- A crew member in gloves must fix and free a drone propeller with this part, without tools.
- Datum: its lower face, on the rotor's axis, when tight.
- Below: a hub with an M32 x 1 left-hand thread from z = 2 to 7. Under it, from z = 0 to 2, lies a 1 mm O-ring in a groove 30.6 mm across, which is to brake this part.
- Held down: the propeller seat's flange, 30.4 mm across, from z = 7 to 9.5, with a 28 mm neck above it.
- Propeller hub: 30 mm across, its underside at z = 14.
- 120 a year.
- Lift: 69 N. Drag tightens the thread. A second type with a right-hand thread is in the same kit, so the two must be told apart at a glance.
- Dust, dew, -20 to +40 °C.

The load is small; grip and recognition decide the shape. It is turned from 6061, 36 mm across and 13 mm high, and so ends 1 mm below the propeller. It is fitted before the propeller is screwed to its seat and can't get lost. Unscrewed by 1 mm, it meets the propeller's hub and starts to lift it off.

The top narrows to 28.4 mm. That leaves a lip 3.5 mm thick that holds the flange down over 1 mm all round. At the bottom, a plain skirt of 32.2 mm slides over the O-ring and squeezes it to 0.8 mm, which brakes the nut against vibration.

Ten flutes, 0.8 mm deep, give fingers a hold. Deeper ones would eat into the wall, which is 1.2 mm between flute and thread. A groove round the outside, 1 mm wide and 0.4 mm deep, marks the left-hand thread. Bore and thread are cut on a stub that also holds the nut for milling the flutes.

CAD program (FreeCAD, mm):

```python
"""Left-hand propeller nut."""

import FreeCAD as App
import Part
from FreeCAD import Vector

ADAPTER_D = 32
ADAPTER_H = 14
HUB_PITCH, HUB_THREAD_L = 1, 5
HUB_RELIEF_L = 2
HUB_SKIRT_D = 32.2
SEAT_FLANGE = 2.5
HUB_NUT_D, HUB_NUT_H, HUB_NUT_FLUTES, HUB_FLUTE_D, HUB_FLUTE_DEPTH = 36, 13, 10, 8, 0.8


def turned(profile):
    """The solid revolved about Z from (radius, length) points."""
    points = [Vector(r, 0, z) for r, z in profile]
    face = Part.Face(Part.makePolygon(points + points[:1]))
    return face.revolve(Vector(0, 0, 0), Vector(0, 0, 1), 360)


THREAD_FROM = ADAPTER_H - HUB_THREAD_L
RELIEF_FROM = THREAD_FROM - HUB_RELIEF_L
SEAT_NECK_D = 28
HUB_NUT_LIP, HUB_NUT_THREAD = ADAPTER_H - RELIEF_FROM + SEAT_FLANGE, ADAPTER_H - RELIEF_FROM + 0.5
PROPELLER_NUT = [(HUB_SKIRT_D / 2 + 0.3, 0), (HUB_NUT_D / 2 - 0.5, 0), (HUB_NUT_D / 2, 0.5), (HUB_NUT_D / 2, HUB_NUT_H - 1), (HUB_NUT_D / 2 - 1, HUB_NUT_H), (SEAT_NECK_D / 2 + 0.2, HUB_NUT_H),
                 (SEAT_NECK_D / 2 + 0.2, HUB_NUT_LIP), ((ADAPTER_D - HUB_PITCH) / 2, HUB_NUT_LIP), ((ADAPTER_D - HUB_PITCH) / 2, HUB_NUT_THREAD), (ADAPTER_D / 2, HUB_NUT_THREAD),
                 (ADAPTER_D / 2, HUB_RELIEF_L), (HUB_SKIRT_D / 2, HUB_RELIEF_L), (HUB_SKIRT_D / 2, 0.3)]


def make_propeller_nut():
    flute = Part.makeCylinder(HUB_FLUTE_D / 2, HUB_NUT_H + 2, Vector((HUB_NUT_D + HUB_FLUTE_D) / 2 - HUB_FLUTE_DEPTH, 0, -1))
    flutes = [flute.rotated(Vector(0, 0, 0), Vector(0, 0, 1), 360 * k / HUB_NUT_FLUTES) for k in range(HUB_NUT_FLUTES)]
    return turned(PROPELLER_NUT).cut(flutes)


HAND_GROOVE, HAND_GROOVE_D = (10, 11), HUB_NUT_D - 0.8  # the usual mark of a left-hand nut


def ring(outside, inside, height):
    return Part.makeCylinder(outside / 2, height).cut(Part.makeCylinder(inside / 2, height))


groove = ring(HUB_NUT_D + 1, HAND_GROOVE_D, HAND_GROOVE[1] - HAND_GROOVE[0])
groove.translate(Vector(0, 0, HAND_GROOVE[0]))

result = make_propeller_nut().cut(groove)
Part.show(result)
```
